Where two links of a robot arm meet, a ring of sixteen countersunk M4 screws lies open on the surface. We want a black cover that hides the screws and keeps splashes out of them and out of the seam beside them.

The screws sit in a cylindrical seat 112 mm across and 11 mm wide, their heads 9 mm across and flush. On one side the seat ends at a shoulder 115 or 118 mm across. On the other it ends at the seam, against the next link's collar, 114 mm across, or, at the arm's foot, against a plastic sliding ring 116 mm across, beyond which the next link turns.

The cover goes on after the screws are tight. Until then it waits on a neighbouring body up to 118 mm across. A technician must be able to move it aside by hand and use it again. There is no load beyond wiping and handling. Three go on each arm: 1,500 a year.

A plain elastic ring does this with no fastener. I cut it from NBR tube, so it needs no mould, and every cut gives a finished part.

The bore is 108 mm on a 112 mm seat, a stretch of 3.7 %, or 4 mm. The bore of rubber tube this size varies by about 1 mm either way, so even the loosest band is stretched by 3 mm and holds itself down over the screw heads. A bore of 111.2 mm would stretch by only 0.8 mm, and some bands would lie slack. The cut is 11.2 mm wide, because the stretch narrows the band by 0.2 mm. Waiting on a 118 mm body stretches it by 9 %, which rubber takes easily and a hand can manage.

Once stretched it is 11 mm wide and fills the seat from shoulder to seam, so it cannot wander. It covers the 9 mm heads with 1 mm to spare on each side. The wall is 1.9 mm, which brings the outside to 111.8 mm before stretching. On the seat it comes to nearly 116 mm, about level with the smaller shoulder.

The square-cut edge closes the seam by contact alone, so the splash test has to confirm it.

CAD program (CadQuery, mm):

```python
"""Large black band."""

import cadquery as cq

BAND_BORE, BAND_WALL, BAND_CUT = 108, 1.9, 11.2

# As cut; the stretch on its seat narrows it to the seat's 11
result = (
    cq.Workplane("XY")
    .circle(BAND_BORE / 2 + BAND_WALL)
    .circle(BAND_BORE / 2)
    .extrude(-BAND_CUT)
)
```
